A cleaning robot tows its squeegee by two links. This part joins the right link, a support castor and the squeegee. 120 a year.

Datum: the link's pivot axis and the floor; x points outward, y astern, in mm.
- Link: eye radius 11, top bush flange at height 109. The pivot screw ends in an M8 thread and gets a lock nut.
- Castor post: 20 across, top at height 109, at x 19, y −46, held by an M8 screw.
- Squeegee: flat top at height 38. An M8 hand knob, grip 40 across, at x 9, y 47; a 6 mm dowel at x −7, y 58. The rear blade, no higher than the squeegee's top, begins at y 77 at x 0 and at y 62 at x 31.
- The squeegee must come off without tools.
- Load: 65 N of drag at the floor. If the squeegee catches on a sill, 400 N at height 32.
- Wet, with detergent.

Two levels 71 mm apart, with flat seats on both, suit a Z-shaped bracket: 5 mm stainless 304, laser-cut and bent twice, with no welds.

The upper flange takes the pivot in a tapped M8 hole and reaches forward and outward over the castor post. The web stands at y 19.5, which clears the link's eye in front by 6 mm and the knob's grip behind by 5 mm. The lower flange ends at y 64; only its outer corner reaches over the rear blade's top. The knob clamps it, and the dowel in a 6.3 mm hole stops it turning, so the squeegee comes off by hand and goes back in place.

The web is 50 mm wide. Normal drag gives 65 × 111.5 / 208 = 35 MPa. A caught squeegee gives 400 × 79.5 / 208 = 153 MPa, below the yield of about 210 MPa. This load sets the plate's thickness: at 4 mm it would give 400 × 79 / 133 = 237 MPa, and the web might take a set. The caught squeegee should still be tested.

The part in FreeCAD (millimetres):

```python
"""Right bracket. The origin is on the floor, on the robot's centre line; z points up and y astern.
The bracket is drawn for the left side and mirrored: the link's pivot axis ends up at x -193, y 322, and outward is -x."""

import FreeCAD as App
import Part
from FreeCAD import Vector
from math import cos, tan

PLATE = 5
BEND_R = 5
CLEAR = {3: 3.4, 4: 4.5, 5: 5.5, 6: 6.6, 8: 9}
CARRIER_Z = 109
LINK_BACK = (193, 322)
BLADE_H = 38
KNOB = (202, 369)
DOWEL = (186, 380)
BRACKET_WEB_Y = 341.5  # the middle of the web
SQUEEGEE_CASTOR = (212, 276)


def blend(before, corner, after, radius):
    """Start, middle and end of the arc that rounds a corner."""
    a, p, b = (Vector(*c[:3]) for c in (before, corner, after))
    u, v = (p - a).normalize(), (b - p).normalize()
    half = u.getAngle(v) / 2
    return [p - u * (radius * tan(half)), p + (v - u).normalize() * (radius * (1 / cos(half) - 1)), p + v * (radius * tan(half))]


def closed_face(runs):
    """The face inside points and three-point arcs, joined by straights."""
    edges = []
    for a, b in zip(runs, runs[1:] + runs[:1]):
        if len(a) == 3:
            edges.append(Part.Arc(*a).toShape())
        edges.append(Part.LineSegment(a[-1], b[0]).toShape())
    return Part.Face(Part.Wire(edges))


def rounded(*corners):
    """An outline through corners (x, y, z) or (x, y, z, radius)."""
    return closed_face([blend(corners[k - 1], c, corners[(k + 1) % len(corners)], c[3]) if len(c) > 3 else [Vector(*c)] for k, c in enumerate(corners)])


def bores(part, d, depth, places):
    """The part with holes from each place along -z."""
    return part.cut([Part.makeCylinder(d / 2, depth, Vector(x, y, z - depth)) for x, y, z in places])


x0, x1 = LINK_BACK[0] - 19, LINK_BACK[0] + 31
y0, y1 = BRACKET_WEB_Y - PLATE / 2, BRACKET_WEB_Y + PLATE / 2

section = rounded(
    (x0, 310, CARRIER_Z + PLATE),
    (x0, y1, CARRIER_Z + PLATE, BEND_R + PLATE),
    (x0, y1, BLADE_H + PLATE, BEND_R),
    (x0, 386, BLADE_H + PLATE),
    (x0, 386, BLADE_H),
    (x0, y0, BLADE_H, BEND_R + PLATE),
    (x0, y0, CARRIER_Z, BEND_R),
    (x0, 310, CARRIER_Z),
)
bracket = section.extrude(Vector(x1 - x0, 0, 0))

arm = rounded(
    (x0, 311, CARRIER_Z),
    (x0, 254, CARRIER_Z, 22),
    (SQUEEGEE_CASTOR[0] + 22, 254, CARRIER_Z, 20),
    (SQUEEGEE_CASTOR[0] + 22, 296, CARRIER_Z, 18),
    (203, 299, CARRIER_Z, 4),
    (203, 311, CARRIER_Z),
)
bracket = bracket.fuse(arm.extrude(Vector(0, 0, PLATE))).removeSplitter()

bracket = bores(bracket, 8, PLATE, [(*LINK_BACK, CARRIER_Z + PLATE)])
bracket = bores(bracket, CLEAR[8], PLATE, [(*SQUEEGEE_CASTOR, CARRIER_Z + PLATE), (*KNOB, BLADE_H + PLATE)])
bracket = bores(bracket, 6.3, PLATE, [(*DOWEL, BLADE_H + PLATE)])

result = bracket.mirror(Vector(0, 0, 0), Vector(1, 0, 0))
Part.show(result)
```
